Design the bar that joins one fuse clip to its M10 cable bolt, at 250 A and no more than 4 A/mm². Two serve each fuse, 12,000 a year in all.

Measure x from the fuse's centre, along it. The clip stands on the bar at x 40 to 64, held by 4 mm rivets at x 46 and 58; its spring passes under the bar and round both edges, so nothing wider than 21 fits there. The bolt is at x 87.5. From x 65 to 101 the bar lies on a plastic pad 52 wide, which takes 4.2 mm tapping screws wherever you want them. The base is 60 wide and ends at x 103. A straight connecting strap may lie on top, 4.76 above the pad.

Cable lugs are up to 30 wide. Expect 30 Nm from a spanner, the cable's pull, and 80 N when the fuse is drawn.

The strap's level sets the thickness at 4.76 mm. Under the clip the bar is 20 mm wide, just inside the spring. Its tightest section is beside a 4.5 mm screw hole: 250/(15.5 x 4.76) = 3.4 A/mm². At 15 mm wide it would be 5.0, so 20 stays.

Past the clip the bar widens to a pad of 56 mm. That makes room for a screw on each side of the bolt, 42 mm apart. If they had to take the whole 30 Nm, each would see about 710 N; a single screw in line would let the bar swing. Their 8 mm heads leave 34 mm for the lug. A third screw, at x 68.5, sits close to the clip and takes the pull of the fuse.

It is flat ETP copper, tin plated. At 12,000 a year a progressive die pays, and corners of 3 mm radius suit the punch.

The part in OpenSCAD (millimetres):

```openscad
// Terminal. A screw on each side of the bolt takes the spanner's torque and the cable's pull, a third the pull of the fuse.

$fn = 96;

BAR_T = 4.76;
CLEAR_4 = 4.5;
BAR_W = 20;
CLIP_L = 24;
RIVET_PITCH = 12;
FIX = 16.5;
PAD_W = 30;
NH1_GAP = 80;
NH1_STUDS = 175;
FUSE_CLIP = (NH1_GAP + CLIP_L) / 2;
TERMINAL_W = 56;
SIDE_SCREWS = [for (y = [-21, 21]) [NH1_STUDS / 2, y]];  // they leave room for a palm 33 wide
eps = 0.01;

module bar_holes(clips = [], screws = [], bolts = []) {
    for (x = clips, s = [-1, 1])
        translate([x + s * RIVET_PITCH / 2, 0]) circle(d = 4.1);
    for (x = screws)
        translate([x, 0]) circle(d = CLEAR_4);
    for (x = bolts)
        translate([x, 0]) circle(d = 11);
}

// A bar that widens to a terminal pad.
module paddle(start, shoulder, end, width) {
    edge = [[start, BAR_W / 2], [shoulder - 5, BAR_W / 2], [shoulder, width / 2], [end, width / 2]];
    offset(r = -3) offset(delta = 3)
        offset(r = 3) offset(delta = -3)
            polygon(concat(
                [for (p = edge) [p.x, -p.y]],
                [for (i = [len(edge) - 1 : -1 : 0]) edge[i]]
            ));
}

difference() {
    translate([0, 0, -BAR_T])
        linear_extrude(BAR_T)
            paddle(NH1_GAP / 2, NH1_STUDS / 2 - 8, (NH1_STUDS + PAD_W) / 2, TERMINAL_W);
    translate([0, 0, -BAR_T - eps])
        linear_extrude(BAR_T + 2 * eps) {
            bar_holes([FUSE_CLIP], [FUSE_CLIP + FIX], [NH1_STUDS / 2]);
            for (p = SIDE_SCREWS)
                translate(p) circle(d = CLEAR_4);
        }
}
```
